- Holds an aluminium upright at the edge of a steel platform.
- Datum: the middle of the platform's front edge, at deck level. Left and inward are positive.
- Deck: four M8 holes, 28 inward, at 125 and 245 mm to each side.
- Upright: 128 wide, centred 64 left, its inner face in line with the platform edge. Four M8 screws, 16 each side of its centre, 32 and 102 high.
- A rib 5 thick stands 31 inward from the upright's centre, right down to the deck.
- A buffer with an M6 stud may be fitted later, 77 left and 39 inward.
- Load: 730 N outward on the upright, 860 above the deck; its top, at 2330, is tied.
- Stay within 65 of the edge: a turning tube passes further in.
- 150 a year, indoors.

Deck and upright meet at a right angle, so one bend in 5 mm S235 joins them: a 50 mm flange on the deck and an upright face against the mast.

If the foot gave no hold against tilting, it would still resist 730 x 1470 / 2330 = 460 N. Taken at the upper screws, 102 mm high, that is 47 N m on the bend. Over the 250 mm between the inner deck bolts, less a 6 mm slot, it gives about 46 MPa.

That is the least the bend can see. A foot that held the upright rigidly would take 730 x 860 x 1470 x 3800 / (2 x 2330²) = 323 N m, or about 318 MPa, and S235 yields at 235. The sheet gives, so the true stress lies between the two. If the bend does yield, the upright leans on its tied top and asks only the 47 N m of the foot: it stays held, but the foot may take a slight set.

The foot is 540 mm long to take all four deck bolts. Its face is 110 mm high at the ends and rises to 200 mm in the middle, which leaves metal above the upper screws.

The rib needs a 6 mm slot, open from top to bottom and 32 mm into the flange. It parts the face, but the upright is screwed on both sides and bridges it. A 6.6 mm hole waits for the buffer. Two small windows are cut in the left end.

The part in CadQuery (millimetres):

```python
"""Front mast foot. From the brief's datum x runs to the right, so left is negative here; y runs inward and z up."""

import cadquery as cq

CLEAR = {3: 3.4, 4: 4.5, 5: 5.5, 6: 6.6, 8: 9, 10: 11}  # clearance holes, ISO 273
PLATFORM_W = 250
BEAM_W = 50
DECK_Y = PLATFORM_W / 2
MAST_W = 128
MAST_X = -MAST_W / 2
RIB_T, RIB_H = 5, 31
MAST_SCREWS = [(x, z) for x in (-16, 16) for z in (32, 102)]
MAST_FOOT_L, MAST_FOOT_H, MAST_FOOT_T, MAST_FOOT_R = 540, 110, 5, 24
GUSSET_H, GUSSET_TOP, GUSSET_BASE, GUSSET_R = 200, 60, 300, 125
MAST_FOOT_BOLT_X, MAST_FOOT_BOLT_Y = (-245, -125, 125, 245), 28
FOOT_WINDOWS = [(-231, 50, 20, 34), (-172, 58, 28, 12)]
BUFFER_Y = 86
BEARING_B = 7
SPACER_L = 6.5
AXLE_REACH = SPACER_L + BEARING_B / 2  # a trolley's wheels run on the rib: from its plate to the middle of a wheel
PLATE_T = 6
PLATE_X = MAST_X - AXLE_REACH  # the trolley plate's face toward the turning tube
PLATE_MID = PLATE_X - PLATE_T / 2


def mast_foot(inward):
    """An angle whose face rises in the middle, its flange toward inward along y. The upright's rib stands in its slot."""
    half, t = MAST_FOOT_L / 2, MAST_FOOT_T
    angle = (
        cq.Workplane("YZ")
        .moveTo(0, GUSSET_H)
        .lineTo(0, 2 * t)
        .radiusArc((inward * 2 * t, 0), -inward * 2 * t)
        .lineTo(inward * BEAM_W, 0)
        .lineTo(inward * BEAM_W, t)
        .lineTo(inward * 2 * t, t)
        .radiusArc((inward * t, 2 * t), inward * t)
        .lineTo(inward * t, GUSSET_H)
        .close()
        .extrude(half, both=True)
    )
    face = (
        cq.Workplane("XZ")
        .moveTo(-half, 0)
        .lineTo(half, 0)
        .lineTo(half, MAST_FOOT_H - MAST_FOOT_R)
        .radiusArc((half - MAST_FOOT_R, MAST_FOOT_H), -MAST_FOOT_R)
        .lineTo(GUSSET_BASE / 2, MAST_FOOT_H)
        .radiusArc((GUSSET_TOP / 2, GUSSET_H), GUSSET_R)
        .lineTo(-GUSSET_TOP / 2, GUSSET_H)
        .radiusArc((-GUSSET_BASE / 2, MAST_FOOT_H), GUSSET_R)
        .lineTo(-half + MAST_FOOT_R, MAST_FOOT_H)
        .radiusArc((-half, MAST_FOOT_H - MAST_FOOT_R), -MAST_FOOT_R)
        .close()
        .extrude(BEAM_W, both=True)
    )
    slot = (
        cq.Workplane("XY")
        .box(RIB_T + 1, 2 * (RIB_H + 1), GUSSET_H, centered=(True, True, False))
        .translate((MAST_X, 0, 0))
    )
    mast_holes = (
        cq.Workplane("XZ")
        .pushPoints([(MAST_X + x, z) for x, z in MAST_SCREWS])
        .circle(CLEAR[8] / 2)
        .extrude(t, both=True)
    )
    bolt_holes = (
        cq.Workplane("XY")
        .pushPoints([(x, inward * MAST_FOOT_BOLT_Y) for x in MAST_FOOT_BOLT_X])
        .circle(CLEAR[8] / 2)
        .extrude(t, both=True)
    )
    buffer_hole = (
        cq.Workplane("XY")
        .center(PLATE_MID, inward * (DECK_Y - BUFFER_Y))
        .circle(CLEAR[6] / 2)
        .extrude(t, both=True)
    )
    return angle.intersect(face).cut(slot).cut(mast_holes).cut(bolt_holes).cut(buffer_hole)


foot = mast_foot(1)
for x, z, w, h in FOOT_WINDOWS:
    window = cq.Workplane("XZ").center(x, z).rect(w, h).extrude(-MAST_FOOT_T).edges("|Y").fillet(3)
    foot = foot.cut(window)

result = foot
```
